Frame under a floor robot that keeps the roller brush in place and rugs out. Owners remove it by hand to clear hair. Datum: robot's centre on the floor; x rearward, y right, z up, mm.
- Chassis underside: z 10.
- Brush: axis x −25, z 19; sweeps 39.8 across, y ±66.5.
- Its left bearing block, 13.8 square on that axis, y −77.8 to −83.8, must be held up and in.
- A belt housing hangs down to z 4.2, y 70.5 to 83.5.
- Chassis holes, 3.3 across: (−50.7, ±25). Slots 2.2 × 8.6 at x −51 and 1, y ±36; beside each, 1.1 from its middle on the side away from the brush, a ledge tops out at z 18.
- A rubber lip, 133 long and 1 thick, is glued on behind the brush and ends just above the floor.
- Push from sills: up to 31 N.
- 100,000 a year.

It must snap on and off for years, so I mould it in ABS, with the snaps in one piece.

The plate is 1.8 mm thick, with its underside at z 6.2 and an edge that rises to the chassis; the front edge is bevelled to ride over sills. The mouth is 34 mm long. At the plate's top the brush is 33.2 mm across, so it just clears. The frame closes round the belt housing too.

Four arms, about 10 mm long, catch the ledges by 0.55 mm. Bending that far strains them about 1 %. Their barbs slope at 45°, so a pull frees them, and a window under each lets the mould form it without a slide.

Two 3 mm pegs take the push off the snaps: 15.5 N each, at 3.25 mm, makes 19 MPa. A saddle carries the bearing block, a rib behind it stops it sliding out, and a low rib backs the rubber lip.

The model, in CadQuery:

```python
"""Brush guard."""

import math
import cadquery as cq

WALL = 3
THIN = 1.6
DRAFT = 0.6
SHUT_OFF = 3  # the lean of edges along which the halves of a mould shut on each other
FLOOR_Z = 10
FLOOR_TOP = FLOOR_Z + WALL
BRUSH_X = -25
BRUSH_HALF = 66.5
BRUSH_Z = 19
TRAY_Y = 70.5
CAP_BOX = (14.4, -91.5, 26.2)
BRUSH_SHIFT = 7  # the brush moves so far to the left to leave its socket
IDLE_Y = -TRAY_Y - BRUSH_SHIFT
BELT_CASE_H = 11.4
GUARD_X, GUARD_Y, GUARD_Z, GUARD_MOUTH, GUARD_LIP_X = (-55, 5), (-96, 92), 6.2, 17, -5.4
GUARD_PEGS = [(-50.7, 25), (-50.7, -25)]
GUARD_PEG_D = 3
LATCHES, LATCH_TOP = [(x, s * 36) for x in (-51, 1) for s in (1, -1)], 18


def lean(height, draft=DRAFT):
    """How far a drafted wall draws in over that height."""
    return height * math.tan(math.radians(draft))


def pad(at, length, width, z0, z1, draft=DRAFT):
    """A rectangular block about a point, that draws in by the draft from z0 up to z1."""
    return cq.Workplane("XY", origin=(*at, z0)).rect(length, width).extrude(z1 - z0, taper=draft)


def barb(x, way, root, catch):
    """The section (x, z) of a snap arm, its face at x and its barb pointing the given way; a ramp of 45 degrees lets go at a hand's pull."""
    back = lean(catch - root, SHUT_OFF)
    corners = [(-back - 1.4, root), (-back, root), (0, catch), (0.7, catch + 0.7), (0.7, catch + 1.1), (-0.1, catch + 3.2), (-1.1, catch + 3.2)]
    return [(x + way * out, z) for out, z in corners]


def latch_windows():
    """The room under each of the guard's barbs."""
    return (
        cq.Workplane("XY", origin=(0, 0, GUARD_Z))
        .pushPoints([(x + math.copysign(1.45, x - BRUSH_X), y) for x, y in LATCHES])
        .rect(2.3, 9.4)
        .extrude(LATCH_TOP + 0.8 - GUARD_Z, taper=SHUT_OFF)
    )


plate_top, cap_bottom = GUARD_Z + 1.8, BRUSH_Z - CAP_BOX[0] / 2 + 0.2
length, width = GUARD_X[1] - GUARD_X[0], GUARD_Y[1] - GUARD_Y[0]
mid_x, mid_y = sum(GUARD_X) / 2, sum(GUARD_Y) / 2

# The plate narrows downward
guard = (
    cq.Workplane("XY")
    .placeSketch(cq.Sketch().rect(length, width).vertices().fillet(4))
    .extrude(FLOOR_Z - GUARD_Z, taper=12)
    .rotate((0, 0, 0), (1, 0, 0), 180)
    .translate((mid_x, mid_y, FLOOR_Z))
)
sill = (
    cq.Workplane("XZ")
    .polyline([(GUARD_X[0], GUARD_Z), (GUARD_X[0] + 2, GUARD_Z), (GUARD_X[0], GUARD_Z + 2)])
    .close()
    .extrude(100, both=True)
)
guard = guard.cut(sill)  # rides over a sill
recess = (
    cq.Workplane("XY", origin=(mid_x, mid_y + 0.2, plate_top))
    .rect(length - 2 * 1.8, width - 1.8 - 1.4)
    .extrude(FLOOR_Z - plate_top)
    .edges("|Z")
    .fillet(2.4)
)
guard = guard.cut(recess)

# The frame closes round the mouth and the belt case; two pegs take the push of a rug or a sill off its latches
mouth_y = (-BRUSH_HALF - 3.2, TRAY_Y + BELT_CASE_H + THIN + 0.5)
guard = guard.cut(pad((BRUSH_X, sum(mouth_y) / 2), 2 * GUARD_MOUTH, mouth_y[1] - mouth_y[0], GUARD_Z, FLOOR_Z, 1.5))
pegs = (
    cq.Workplane("XY", origin=(0, 0, plate_top))
    .pushPoints(GUARD_PEGS)
    .circle(GUARD_PEG_D / 2)
    .extrude(FLOOR_TOP - 0.5 - plate_top, taper=DRAFT)
)
lip = (
    cq.Workplane("XY")
    .rect(THIN, 2 * BRUSH_HALF)
    .extrude(2.6, taper=1)
    .rotate((0, 0, 0), (1, 0, 0), 180)
    .translate((GUARD_LIP_X - THIN / 2, 0, GUARD_Z))
)
guard = guard.union(pegs).union(lip)

# A saddle under the end cap, and a rib behind it
guard = guard.union(pad((BRUSH_X, IDLE_Y - 3.6), 10, THIN, plate_top, cap_bottom))
guard = guard.union(pad((BRUSH_X, IDLE_Y - 7.6), 10, 1.8, plate_top, BRUSH_Z + 2))

guard = guard.cut(latch_windows())
for x, y in LATCHES:
    way = math.copysign(1, x - BRUSH_X)
    arm = (
        cq.Workplane("XZ")
        .polyline(barb(x + way, way, plate_top - 0.5, LATCH_TOP - 0.1))
        .close()
        .extrude(50, both=True)
        .intersect(pad((x, y), 10, 8, GUARD_Z, 2 * LATCH_TOP))
    )
    guard = guard.union(arm)

result = guard
```
